Where a braided bundle of motor leads, 11.2 mm across, enters a folding drone arm, something must grip it, so that folding does not drag on the plugs behind, and keep water from following it into the frame. The place is a plain round bore of 34 mm in an aluminium arm root, with the bundle on its axis and at least 10 mm of length free. The leads already have their plugs on and cannot be threaded through a closed hole. Each aircraft has six arms, which makes 1,800 pieces a year.

Soft rubber can grip and seal at once without any clamp. Chloroprene stands up to weather and splashes, and a water jet cuts the 1,800 discs a year from 10 mm sheet, slits included. A die would hollow the edges of rubber this thick, where the squeeze is only 0.3 mm a side, and could not take out so narrow a slit.

The disc is 34.6 mm across, 0.6 mm more than its bore, so it is held by its own squeeze and closes its slit as it goes in. The central hole is 11.2 mm, the size of the braid, and the same squeeze tightens it round the leads. Alone, this would seal only the outside of the braid: water would still creep through its mesh and between the leads into the frame. So before the bush is fitted, neutral-cure silicone sealant is worked into the braid and between the leads over the 10 mm that the bush grips, wiped flush and left to cure. The braid keeps its 11.2 mm there. Sealant so deep needs about a week to cure, so the leads are prepared ahead.

A 0.5 mm slit runs from the hole to the rim. The disc is opened there and laid round the bundle, plugs and all.

A thickness of 10 mm gives the grip some length along the braid and keeps the disc from tilting in the bore.

CAD program (CadQuery, mm):

```python
"""Lead bush."""

import cadquery as cq

STUB_BORE = 34
ARM_LEAD = 11.2
LEAD_BUSH_T = 10
SLIT = 0.5


# Water-jet cut from chloroprene sheet. The braid is first filled with silicone sealant where the bush grips it.
bush = (
    cq.Workplane("XY")
    .circle(STUB_BORE / 2 + 0.3)
    .circle(ARM_LEAD / 2)
    .extrude(LEAD_BUSH_T)
)

# A close hole for a lead, and the slit through which the lead is laid in.
slit = (
    cq.Workplane("XY")
    .center(0, -25)
    .rect(SLIT, 50)
    .extrude(LEAD_BUSH_T)
)

result = bush.cut(slit)
```
